- Presses on the caps of 24 tubes in a thermal cycler and keeps them at 100 °C or more, so that nothing condenses there.
- Datum: centre of the pressing face, z up, y backwards, mm.
- Caps: flat, 7.4 across, eight by three at 9 pitch. 40 to 70 N in all; 98 N if a sensor fails.
- Heater: 25 W film, 66 × 28, bonded centrally on top; it keeps this part at 105 °C. Its leads leave backwards at x −24 and flex as the lid moves; no pull may reach their joints.
- Suspension: two shoulder screws, thread M4 × 4.5, at x ±38.5, y 0. A spring, 8.5 outside, stands round each.
- Sensor pin: 3 across, at (0, −16), tip at z 28.
- Room: x ±60, y −30 to 49. Guide posts end at z 14, at x ±28.
- Quantity: 1,500 a year.

Every cap needs the same heat and pressure, so the platen must conduct well and stay flat. It is milled from 6061 aluminium, 5 mm thick. Even if 98 N bore on its middle alone, it would bend only 98 × 77³ / (48 × 69,000 × 396) = 0.03 mm.

The face measures 86 × 38 mm and overlaps the outer caps by at least 6 mm. The length also gives both springs a full seat: they reach x 42.75, and the edge is at 43. The width leaves room for the sensor pin in front of the heater, with 1.5 mm of metal outside it. The pin is pressed into a reamed 2.98 mm hole.

The shoulder screws' threads are 4.5 mm long, so they end 0.5 mm short of the pressing face.

At the back a tail 14 mm wide runs out to y 28. A cable tie through its two 2.8 mm holes holds the leads, so that flexing does not reach the heater's joints.

CAD program (CadQuery, mm):

```python
"""Platen."""

import cadquery as cq

SIDES = (-1, 1)
PLATEN = (86, 38, 5)
TAIL = (-24, 24)
TAIL_W = 14
LID_FLAG_Y = -16
TAIL_HOLES = [(TAIL[0] + s * 3.5, TAIL[1]) for s in SIDES]
STUD_X = 38.5
STUD_THREAD = 4


def platen_blank():
    tail = (
        cq.Workplane("XY")
        .center(TAIL[0], 0)
        .box(TAIL_W, TAIL[1] + 4, PLATEN[2], centered=(True, False, False))
    )
    return (
        cq.Workplane("XY")
        .box(*PLATEN, centered=(True, True, False))
        .union(tail)
        .edges("|Z")
        .fillet(3.5)
    )


platen = platen_blank()
for places, d in (([(s * STUD_X, 0) for s in SIDES], STUD_THREAD), (TAIL_HOLES, 2.8), ([(0, LID_FLAG_Y)], 2.98)):
    platen = platen.faces(">Z").workplane(origin=(0, 0, 0)).pushPoints(places).hole(d)

result = platen
```
